Four foam pads carry a 2.85 kg drone when it lands flat, and each needs a holder under the belly. The pad is closed-cell foam, 15 high, with a round-ended outline of 36 x 16. Its sole should stand 16.4 below the belly's outer face, which is practically flat here. The belly is 0.45 mm plastic, with a 1.5 mm plywood frame standing on its inside across the middle of the pad. In a 1 m/s landing the pad gives 7 and bears 170 N, with some sideways scrub. Worn pads get replaced. Wet roofs and grit are normal; 400 holders a year.

Glued straight to the thin belly, the pad could peel at its edge when it scrubs sideways. So the holder is a cup: the pad drops 4.5 into it and the rim takes the side load.

The rim also has to stay off the ground. With 4.5 of the 15 inside, 10.5 stands out; a hard landing uses 7, which leaves 3.5.

The floor is 1.3 thick, what the required height leaves after a 0.15 bond line. Stiffened by the rim, it carries the pad's load from both sides to the plywood frame, since the thin belly would only give. The wall is 1.5, so the foot measures 39.3 x 19.3, and the pocket has 0.15 of room for glue all round. A 0.4 chamfer on the inner edge helps the foam in.

I print it in nylon powder and paint it. The shape would also mould easily, but 400 small pieces a year don't call for a tool.

CAD program (build123d, mm):

```python
"""Belly foot. A cup for a pad, bonded to the belly across the edge of a frame.

It opens downward. z = 0 is the pad's seat, 1.425 below the belly's outer face.
BELLY is a depth below the aircraft's chord plane, and CUP_Z a height from it.
"""

from build123d import *

SEAM = 0.15  # bond line between upper and lower skins, in the chord plane
GLUE = 0.15  # bond line between foot and belly, and round the pad
BELLY = 48
BELLY_PAD = (16, 36, 15)
CUP_Z, CUP_RIM, CUP_WALL = -49.5, 4.5, 1.5  # height of the pad's seat, depth of the pocket, and its wall


def pad_outline(grow=0):
    with BuildSketch() as outline:
        SlotOverall(BELLY_PAD[1] + 2 * grow, BELLY_PAD[0] + 2 * grow, rotation=90)
    return outline.sketch


with BuildPart() as foot:
    extrude(Pos(0, 0, -CUP_RIM) * pad_outline(GLUE + CUP_WALL), amount=CUP_RIM - CUP_Z - BELLY - SEAM / 2 - GLUE)
    extrude(pad_outline(GLUE), amount=-CUP_RIM, mode=Mode.SUBTRACT)
    chamfer(foot.faces().sort_by(Axis.Z)[0].inner_wires()[0].edges(), 0.4)

result = foot.part
```
